The handle of a small carrying case has a stiff, flat, U-shaped core that is too thin to hold in comfort. This part fills out the grip on one face of the core; the same part should fit the other face.

- Core: 4 mm thick and symmetrical about its middle
- At the middle it is 18.5 mm wide, between 30.5 and 49 mm from the pivot axis
- It curves round and narrows to 7.5 mm at each pivot eye, 58.5 mm from the middle; the padding starts 4.5 mm from the axis
- A 0.5 mm skin is stretched over the padding, so it needs a smooth shape without corners
- The handle folds against a wall 10.5 mm from the pivot axis
- The core carries the load; the pad feels only the hand's pressure
- 10,000 a year

Comfort and a smooth skin both point to a rounded section, so the pad is half an ellipse on a flat back. It is soft foam: a weighed charge expands in a shut mould, with the flat back on the parting. The section is widest at the back, so the pad lifts out without undercuts.

Its outline follows the core from eye to eye. The height grows from 3.2 mm at the eyes, where the handle must stay slim, to 6.5 mm across the middle, where the fingers close.

With half the core and the skin, the grip reaches 2 + 6.5 + 0.5 = 9 mm from its mid-plane. The wall is 10.5 mm away, so the folded handle lies clear of it by 1.5 mm; its soft ends press lightly on the mounts.

The pad is symmetrical from end to end, so it can be turned over to fit the other face, and one mould is enough.

CAD program (FreeCAD, mm):

```python
"""Handle pad."""

import math

import FreeCAD as App
import Part
from FreeCAD import Vector

HANDLE_X = 58.5
EYE_W, EYE_R, WELT = 13.5, 4.5, 3
SPINE = 4
GRIP = [  # stations from one eye to the middle: inner edge, outer edge, height of the pad
    ((HANDLE_X - EYE_W / 2, -EYE_R), (HANDLE_X + EYE_W / 2, -EYE_R), 3.2),
    ((49, -13), (64.5, -16), 4),
    ((46, -20), (59.5, -29.5), 5),
    ((40, -25), (48.5, -42), 6),
    ((29, -27.5), (32, -49.5), 6.5),
    ((15, -27.5), (16, -51.5), 6.5),
    ((0, -27.5), (0, -52), 6.5),
]


def pad_section(center, direction, width, height):
    start = center + direction * (width / 2)
    end = center - direction * (width / 2)
    ellipse = Part.Ellipse(start, center + Vector(0, 0, height), center)
    arc = Part.ArcOfEllipse(ellipse, 0, math.pi)
    return Part.Wire([arc.toShape(), Part.LineSegment(end, start).toShape()])


rows = [(Vector(*a, 0), Vector(*b, 0), h) for a, b, h in GRIP]
rows += [(Vector(-a.x, a.y, 0), Vector(-b.x, b.y, 0), h) for a, b, h in rows[-2::-1]]

sections = []
for a, b, height in rows:
    across = b - a
    width = across.Length - 2 * WELT
    center = (a + b) * 0.5 + Vector(0, 0, SPINE / 2)
    sections.append(pad_section(center, across.normalize(), width, height))

result = Part.makeLoft(sections, True, False, False, 8)
Part.show(result)
```
